Beam on which a welding carriage travels. Datum: the beam's centre, x along it, y to the rear, z up.

- Two hardened round ways, 20 mm across and 2,350 long, lie along it at y -15, z ±127, each held by nine M5 screws 265 mm apart.
- It hangs by its rear face from two pads, 130 wide, at x -1,110 and 680, from z -109 to 51. A seat for the drive's rack, 1,720 long, is welded to the same face, centred at x -120, from z 56 to 81.
- The carriage weighs 130 kg, centred about 200 mm in front of the beam's centre. Its torch tip is 605 mm below the centre.
- The beam's own sag and twist may move the torch by 0.1 mm at most.
- On top: M10 end stops at x -1,145 and 1,120, y 10. On the front: a switch rail, seven M6 screws 340 mm apart at z 76.
- 20 a year.

Twist matters more than sag, because the torch hangs far below. A closed section resists it best, so I take S355 rectangular tube, 240 by 100 with a 12 mm wall.

With the carriage midway between the pads, the tube sags 1,275 × 1,790³ / (48 × 205,000 × 4.77e7) = 0.016 mm. The offset weight makes 255 N m, half to each pad, and turns the tube by about 0.00005 rad. At 605 mm that moves the torch 0.03 mm. Both together stay within the 0.1 mm.

The ways lie in round-bottomed grooves 3 mm deep, which locate them along the whole length. Nine millimetres of wall remain below for the M5 threads. The grooves are milled after the pads and the rack seat are welded on and the tube is stress-relieved, since welding later would bend them. The other holes are drilled then too.

The model, in CadQuery:

```python
"""Track."""

import cadquery as cq


def row(count, pitch, middle=0):
    return [middle + pitch * (k - (count - 1) / 2) for k in range(count)]


TRACK_X0 = 85
TRACK_LENGTH = 2350
TRACK_Y = 315
TRACK_D = 100
TRACK_HIGH = 240
TRACK_WALL = 12
TRACK_R = 16
TRACK_MID = TRACK_X0 + TRACK_LENGTH / 2
WAY_D = 20
WAY_Y = 300
WAY_PROUD = 7
WAY_Z, WAY_SCREW_X = TRACK_HIGH / 2 + WAY_PROUD, row(9, 265)
RAIL_Z = 76
RAIL_SCREW_X = row(7, 340)
END_STOP_Y = 325
END_STOP_D = 20
TRAVEL = (-825, 800)
CAR_X = 910
BLOCK_X = (85, 615)
BLOCK_LENGTH = 90
END_STOP_X = (CAR_X + BLOCK_X[0] + TRAVEL[0] - (BLOCK_LENGTH + END_STOP_D) / 2, CAR_X + BLOCK_X[1] + TRAVEL[1] + (BLOCK_LENGTH + END_STOP_D) / 2)


def bar(w, h, r):
    return cq.Workplane("XY").box(TRACK_LENGTH, w, h).edges("|X").fillet(r)


way_y, top = WAY_Y - TRACK_Y, TRACK_HIGH / 2

tube = bar(TRACK_D, TRACK_HIGH, TRACK_R).cut(
    bar(TRACK_D - 2 * TRACK_WALL, TRACK_HIGH - 2 * TRACK_WALL, TRACK_R - TRACK_WALL)
)
ways = (
    cq.Workplane("YZ")
    .pushPoints([(way_y, -WAY_Z), (way_y, WAY_Z)])
    .circle(WAY_D / 2)
    .extrude(TRACK_LENGTH / 2, both=True)
)
way_screws = (
    cq.Workplane("XY")
    .pushPoints([(x, way_y) for x in WAY_SCREW_X])
    .circle(5 / 2)
    .extrude(top, both=True)
)
end_stop_screws = (
    cq.Workplane("XY")
    .workplane(offset=top)
    .pushPoints([(x - TRACK_MID, END_STOP_Y - TRACK_Y) for x in END_STOP_X])
    .circle(10 / 2)
    .extrude(-TRACK_WALL)
)
rail_screws = (
    cq.Workplane("XZ")
    .workplane(offset=TRACK_D / 2)
    .pushPoints([(x, RAIL_Z) for x in RAIL_SCREW_X])
    .circle(6 / 2)
    .extrude(-TRACK_WALL)
)

result = tube.cut(ways).cut(way_screws).cut(end_stop_screws).cut(rail_screws)
```
